A solenoid's armature is stopped at the end of its stroke by this buffer, which also keeps the magnet's poles apart.

Sizes in mm, heights from the floor of the buffer's recess:
- The recess is in a steel washer: 24 across, 1 deep, with a central hole of 15.3. The buffer is glued to its floor with a film of cyanoacrylate.
- An armature shaft of 14.8 passes through. It has an R0.5 fillet where it meets its striker flange.
- The striker is flat and 27 across. Two notches in its rim reach in to 11.5 from the axis.
- The striker should stop at a height of 1.5. Small differences between sets of iron must be taken up here, in steps of about 0.03.
- The landing blow is up to 3.8 kN, and the stop may give less than 0.22.
- 500,000 landings, dry air, up to 80 °C.
- Yearly need: 2,000.

A flat ring does the whole job, so I cut it from polyurethane sheet, 95 Shore A, on a steel-rule die. The sheet's own spread in thickness is useful: rings are sorted into classes of 0.03, and each set of iron gets the one that fits.

The ring is 1.5 thick and stands 0.5 out of the recess. Its bore of 16.5 clears the fillet, which is 15.8 across at the striker, by 0.35 all round. The outside is 23: it ends where the striker's notches begin, so no rubber is pressed into them, and it leaves 0.5 to the recess wall for bulging. The ring has to be centred when it is glued in: loose, it could shift by that 0.5 and ride on the fillet.

That gives 202 mm² of bearing area, so 3.8 kN presses with 19 MPa. I estimate that it gives up to 0.19 under this blow. That is close to the limit and has to be tested.

CAD program (CadQuery, mm):

```python
"""Buffer."""

import cadquery as cq

BUFFER_D = 23
BUFFER_BORE = 16.5
BUFFER_T = 1.5

result = (
    cq.Workplane("XY")
    .circle(BUFFER_D / 2)
    .circle(BUFFER_BORE / 2)
    .extrude(BUFFER_T)
)
```
